The core of a robot's vacuum-and-mop head. Coordinates are from the brush axis: back, up; ± is sideways from the middle.
- Brush: 48 mm across. Mop: 32 mm, at (47, −7.5). Floor at −24.5.
- End plates: at ±98; screws at ±91, seats (−7, 34.5) and (59, 25.5).
- Link pins, 5 mm: (79, 34.5) and (79, −1.5), inside links at ±45.
- Sole bar: seat −14.5, screws 27 back, at ±30 and ±86. Its two roller pins, 2.5 × 16 mm, lie in slots open at the top, at (27, −20.8), ±57; the frame keeps them down.
- Air box: 54 wide, from −1 to 60.5 back, foot at 17; opening 650 mm².
- Water manifold: 10 × 180, under the mop's roof, 32 to 42 back; 2.5 mm hose at (37 back, −34 sideways).
- Wringer: back at 66.4; 6 mm drain hose, middle, 5.5 up.
- Hood: (49.5, 40.5), ±60. Rear cover: 69.8 back, screws ±33, 20 up. Circuit board: (0, 33.5), 35.5 and 78.5 right.
- Load 95 N at the lower pins. Wet.
- 30,000 yearly.

Brush and mop must stay parallel and at a fixed height to each other, so one moulding holds both chambers. PC-ABS keeps its shape over 196 mm and welds well to the air box and manifold.

The brush chamber is an arch of 51 mm, 1.5 mm clear of the brush, with a 2 mm wall. The mop has a box beside it. The wall between them is about 2.7 mm thick near the sole; bosses in it take the sole bar's four screws, and leave 0.85 mm to the brush. An opening of 18 × 42 mm with two cut corners, about 700 mm², lets the air out at the top of the arch.

Two lugs carry the link pins. They are 3 to 3.6 mm thick and end 0.3 mm inside the links. Each takes 48 N at its lower pin.

Both hose nipples are moulded on, so no joint can leak there. Posts on the roof carry the hood, board and end plates. Slides core the lugs' eyes, the drain and the holes for the rear cover's screws.

The model, in build123d:

```python
"""Head frame. Both roller chambers, with the lugs for the links.

x runs back, y to the right and z up; the brush axis lies at x = -153, z = 49.5.
"""

from build123d import *

SIDES = (1, -1)
WALL, SKIN, DRAFT = 2.4, 2.2, 0.6
PILOT, CLEAR, BOSS = 2.3, 3.2, 6.6  # for tapping screws 2.9
SMALL_PILOT = 1.8
NIPPLE = 3.4
NIPPLE_BORE = 1.6
PIVOT_X, UPPER_Z, LOWER_Z, LINK_RUN, LINK_RISE = -8, 80, 44, 66, 4
LUG_X = PIVOT_X - LINK_RUN
HEAD_DROP = 25  # level of the sole rollers' underside, where the floor is when the head is down
PIN_HOLE = 5.2
RISER_D = 6.35
HEAD_REAR = -81
PLATE_Y, ROOF = 98, 66.5
BRUSH_D = 48
BRUSH = (-153, 49.5)
HOOD_SCREWS, HOOD_SEAT = [(-103.5, s * 60) for s in SIDES], 90
EARS, EAR_Y = [(-160, 84), (-94, 75)], 91  # x and level of the end plates' ears
BACK_SCREWS = [(s * 33, 69.6) for s in SIDES]
SOLE_SCREWS, SOLE_TOP = [(-126, s * y) for y in (30, 86) for s in SIDES], 35
SOLE_ROLLER, SOLE_ROLLER_D = (-126, 57), 7.4
HEAD_BOARD_Z, HEAD_BOARD_SCREWS = 83, [(-153, 35.5), (-153, 78.5)]
MANIFOLD = (-121, -111, 90, 3)
WATER_INLET = (-116, -34)
DRAIN = (0, 55)
DRAIN_END = -75


def rect(u0, u1, v0, v1, r=0, grow=0):
    width, height = abs(u1 - u0) + 2 * grow, abs(v1 - v0) + 2 * grow
    with BuildSketch() as sketch:
        with Locations(((u0 + u1) / 2, (v0 + v1) / 2)):
            if r and r + grow > 0:
                RectangleRounded(width, height, r + grow)
            else:
                Rectangle(width, height)
    return sketch.sketch


def centred(u0, u1, half, r=0, grow=0):
    return rect(u0, u1, -half, half, r, grow)


def discs(centres, d):
    with BuildSketch() as sketch:
        with Locations(*centres):
            Circle(d / 2)
    return sketch.sketch


def disc(centre, d):
    return discs([centre], d)


def poly(*corners):
    """A polygon; a third number rounds that corner."""
    if sum(a[0] * b[1] - b[0] * a[1] for a, b in zip(corners, corners[1:] + corners[:1])) < 0:
        corners = corners[::-1]
    with BuildSketch() as sketch:
        Polygon(*[c[:2] for c in corners], align=None)
        for corner in corners:
            if len(corner) > 2:
                fillet(sketch.vertices().sort_by_distance(corner[:2])[0], corner[2])
    return sketch.sketch


def plane(axis, at):
    """Sketches across x are in (y, z), across y in (x, z), across z in (x, y)."""
    return {"x": Plane.YZ.offset(at), "y": Plane.XZ.offset(-at), "z": Plane.XY.offset(at)}[axis]


def prisms(axis, sketches, start, end, taper=0):
    """Sketches extruded along an axis from start to end, narrowing by the draft angle."""
    way = Vector(*[(end - start) * (axis == a) for a in "xyz"])
    solids = []
    for sketch in sketches if isinstance(sketches, list) else [sketches]:
        for face in sketch.faces():
            face = face.moved(plane(axis, start).location)
            solid = Solid.extrude(face, way)
            if taper:
                walls = [f for f in solid.faces() if abs(f.normal_at().dot(way.normalized())) < 0.5]
                solid = solid.draft(walls, Plane(face.center(), z_dir=way), taper)
            solids.append(solid)
    return solids


def pad(axis, sketches, start, end, taper=DRAFT):
    add(prisms(axis, sketches, start, end, taper))


def pocket(axis, sketches, mouth, floor, taper=DRAFT):
    add(prisms(axis, sketches, mouth, floor, taper), mode=Mode.SUBTRACT)


def bore(axis, centres, d, mouth, floor):
    pocket(axis, discs(centres, d), mouth, floor, 0)


def pilot(axis, centres, mouth, floor, d=PILOT):
    """Cored holes for tapping screws."""
    pocket(axis, discs(centres, d), mouth, floor)


def feet(part, axis, level):
    """The edges along which walls and bosses stand on the flat at a level."""
    flats = part.faces().filter_by(plane(axis, level)).filter_by(lambda flat: abs(plane(axis, level).to_local_coords(flat.center()).Z) < 0.01)
    return [edge for flat in flats for wire in flat.inner_wires() for edge in wire.edges()]


def turned(axis, *profile, centre=(0, 0), mode=Mode.ADD):
    """A profile of (radius, level) revolved about a line along the axis."""
    base = plane(axis, 0)
    origin, way = base.from_local_coords(centre), Vector(*[axis == a for a in "xyz"])
    section = poly(*profile).face().moved(Plane(origin, x_dir=base.x_dir, z_dir=base.x_dir.cross(way)).location)
    revolve(section, Axis(origin, way), mode=mode)


BODY_PIVOTS = [(PIVOT_X, UPPER_Z), (PIVOT_X, LOWER_Z)]
HEAD_PIVOTS = [(LUG_X, z + LINK_RISE) for _, z in BODY_PIVOTS]
BRUSH_ROOM = BRUSH_D + 3
DUCT_HALF = 27.2
SOLE_ROLLERS = [(SOLE_ROLLER[0], s * SOLE_ROLLER[1]) for s in SIDES]
SOLE_ROLLER_Z = HEAD_DROP + SOLE_ROLLER_D / 2


def throat():
    return prisms("z", poly((-150.5, -21, 2), (-140, -21), (-132.5, -14), (-132.5, 14), (-140, 21), (-150.5, 21, 2)), 80, 64, 1)[0]


def drain_bore():
    return prisms("x", disc(DRAIN, 4.3), DRAIN_END, -87.5, DRAFT)[0]


ceiling, axis_z = ROOF - 2, BRUSH[1]
with BuildSketch() as section:
    add(disc(BRUSH, BRUSH_ROOM + 4))
    add(poly((-140, SOLE_TOP), (-110, SOLE_TOP), (-110, 42), (-84.5, 42), (-84.2, ROOF, 2), (-126.3, ROOF, 2), (-126.35, 63.6), (-140, 63.6)))
    add(disc(BRUSH, BRUSH_ROOM), mode=Mode.SUBTRACT)
    add(poly((-190, 20), (-127.15, 20), (-127.5, axis_z), (-190, axis_z)), mode=Mode.SUBTRACT)
    add(poly((-124.8, 20), (-86.1, 20), (-86.6, ceiling, 0.6), (-124.3, ceiling, 2.5)), mode=Mode.SUBTRACT)
(_, upper), (_, lower) = HEAD_PIVOTS
lug = poly((-85, lower - 5.5), (LUG_X + 5.5, lower - 5.5, 5.4), (LUG_X + 5.9, ceiling), (LUG_X + 5.5, upper + 5.5, 5.4), (LUG_X - 2, upper + 5.5),
           (-87, upper + 2.5), (-108, ROOF - 1), (-85, ROOF - 1))  # its top falls away under the cover that joins the upper links
with BuildPart() as frame:
    pad("y", section.sketch, -PLATE_Y, PLATE_Y, 0)
    for side in SIDES:
        thickness = poly((side * 41.4, 40), (side * 44.4, 40), (side * 44.7, ceiling), (side * 44.4, 92), (side * 41.4, 92), (side * 41.1, ceiling))
        add(prisms("y", lug, -50, 50)[0] & prisms("x", thickness, -110, -60)[0])
        fillet(frame.edges(Select.NEW), 0.5)
    bore("y", HEAD_PIVOTS, PIN_HOLE, -50, 50)
    pad("z", discs(SOLE_SCREWS, 4.6), 63.6, SOLE_TOP)
    pilot("z", SOLE_SCREWS, SOLE_TOP, SOLE_TOP + 7.5, SMALL_PILOT)
    pad("z", [rect(x - 1.1, x + 1.1, y + s * 5.8, y + s * 8.2) for x, y in SOLE_ROLLERS for s in SIDES], SOLE_TOP, SOLE_ROLLER_Z + 1.3, 0)
    # on the roofs
    pad("z", discs(HOOD_SCREWS, 10.8), ROOF, HOOD_SEAT)
    fillet(feet(frame, "z", ROOF), 1)
    pocket("z", discs(HOOD_SCREWS, 6.8), ceiling, HOOD_SEAT - WALL)
    bore("z", HOOD_SCREWS, CLEAR, HOOD_SEAT, HOOD_SEAT - WALL)
    for x, level in EARS:
        screws = [(x, s * EAR_Y) for s in SIDES]
        pad("z", discs(screws, BOSS), level - 9.2, level)
        pilot("z", screws, level, level - 8.4)
    pad("z", discs(HEAD_BOARD_SCREWS, 5), 76, HEAD_BOARD_Z)
    pilot("z", HEAD_BOARD_SCREWS, HEAD_BOARD_Z, 77.2, SMALL_PILOT)
    pad("z", [rect(-92.5, HEAD_REAR - SKIN, y - 2.9, y + 2.9) for y, _ in BACK_SCREWS], ceiling, BACK_SCREWS[0][1] + 3.3)
    pilot("x", BACK_SCREWS, HEAD_REAR, -91.3)
    pad("z", disc(WATER_INLET, NIPPLE + 0.2), ROOF, ROOF + 8)
    bore("z", [WATER_INLET], NIPPLE_BORE, ROOF + 8, ceiling)
    pad("z", centred(*MANIFOLD, -1.7) - centred(*MANIFOLD, -2.7), ceiling, ceiling - 0.8, 1)  # tongue that locates the manifold
    pad("z", [rect(-131.6, -126, s * (DUCT_HALF - 2), s * (DUCT_HALF + 0.4)) for s in SIDES], 63.6, ROOF, 0)  # dams under the duct's walls
    turned("x", (0, -85), (RISER_D / 2 + 0.15, -85), (RISER_D / 2, DRAIN_END - 1), (RISER_D / 2 - 0.3, DRAIN_END), (0, DRAIN_END), centre=DRAIN)
    add(drain_bore(), mode=Mode.SUBTRACT)
    add(throat(), mode=Mode.SUBTRACT)

result = frame.part
```
